- Holds an upright tube with a weather sensor and compass on a boat's deck. The datum is the part's seat on the deck gasket, on the mast's axis.
- Tube: aluminium, 31.75 mm outside, 2 mm wall. Its lower end stands 10 mm above the seat. It has two 3.6 mm holes for screw points, 20 mm above that end and 45 degrees to either side of straight aft, and a 3 mm drain hole straight aft, 3 mm above that end.
- Deck hole 24.5 mm, with four M5 threads below it on a 60 mm circle at 45 degrees to the centreline. A 4.1 mm hole for a locating pin lies on that circle, straight aft.
- The sensor's cable comes down the tube into the hull through an M12 x 1.5 gland, fitted from below.
- Load: 200 N sideways, up to 295 mm above the seat.
- After removal the tube must return to the same heading; the whole mast is allowed 2 degrees.
- Rain may enter round the tube. 60 a year.

The knock makes 200 N x 0.295 m = 59 N m at the deck. With a 76 mm foot tilting on its edge, a diagonal knock is the worst: it puts about 530 N on the farthest screw, easy for M5.

Foot and collar are turned in one piece from aluminium bar, from both sides, so there is no weld to distort the bore. The collar is 44 mm across with a 31.9 mm bore, and grips the lowest 35 mm of the tube.

Heading comes from shape, not friction. A pin hole under the foot clocks it to the deck. Two M5 threads, 90 degrees apart and 30 mm up, take set screws whose points enter holes in the tube. One jig places the pin hole and both threads.

A 24 mm pilot centres the foot. The M12 way runs through it, so the gland shuts the hull. Rain in the collar runs out aft through a 3 mm hole, 13 mm up, just above the bore's floor.

The part in CadQuery (millimetres):

```python
"""Mast flange. A gland under its M12 x 1.5 way shuts the hull; rain that gets into the collar runs out aft"""

import math
import cadquery as cq

DOWEL_HOLE = 4.1
MAST_D = 31.75
MAST_PCD = 60
MAST_FLANGE_D, MAST_FLANGE_T, MAST_COLLAR_D, MAST_COLLAR_H = 76, 10, 44, 45
MAST_WAY_D = 12
MAST_PILOT_D = 24
MAST_PILOT_H = 3.5
MAST_SET_Z, MAST_SET_ANGLES, MAST_WEEP_Z, MAST_WEEP_D = 30, (45, 135), 13, 3
MAST_PIN_AT = (0, MAST_PCD / 2)
MAST_PIN_DEPTH = 6


def polar(r, degrees):
    return r * math.cos(math.radians(degrees)), r * math.sin(math.radians(degrees))


def radial(r, degrees, z):
    """On the z axis at height z, r out along that bearing, and facing out."""
    return cq.Workplane(cq.Plane(origin=(*polar(r, degrees), z), xDir=(0, 0, -1), normal=(*polar(1, degrees), 0)))


MAST_HOLES = [polar(MAST_PCD / 2, 45 + 90 * k) for k in range(4)]


def turned(*profile):
    """The solid that a lathe profile of (radius, z) makes, revolved about z."""
    return cq.Workplane("XZ").polyline(profile).close().revolve(360, (0, 0), (0, 1))


flange, collar, bore, pilot, way = MAST_FLANGE_D / 2, MAST_COLLAR_D / 2, MAST_D / 2 + 0.075, MAST_PILOT_D / 2, MAST_WAY_D / 2
part = turned((way, -MAST_PILOT_H), (pilot - 0.5, -MAST_PILOT_H), (pilot, 0.5 - MAST_PILOT_H), (pilot, 0), (flange, 0), (flange, MAST_FLANGE_T - 1), (flange - 1, MAST_FLANGE_T), (collar, MAST_FLANGE_T),
              (collar, MAST_COLLAR_H - 1), (collar - 1, MAST_COLLAR_H), (bore + 1, MAST_COLLAR_H), (bore, MAST_COLLAR_H - 1), (bore, MAST_FLANGE_T), (way, MAST_FLANGE_T))
part = part.cut(cq.Workplane("XY").pushPoints(MAST_HOLES).circle(5.5 / 2).extrude(MAST_FLANGE_T))
part = part.cut(cq.Workplane("XY").center(*MAST_PIN_AT).circle(DOWEL_HOLE / 2).extrude(MAST_PIN_DEPTH))
for angle in MAST_SET_ANGLES:
    part = part.cut(radial(collar, angle, MAST_SET_Z).circle(5 / 2).extrude(-8))
part = part.cut(radial(collar, 90, MAST_WEEP_Z).circle(MAST_WEEP_D / 2).extrude(-8))

result = part
```
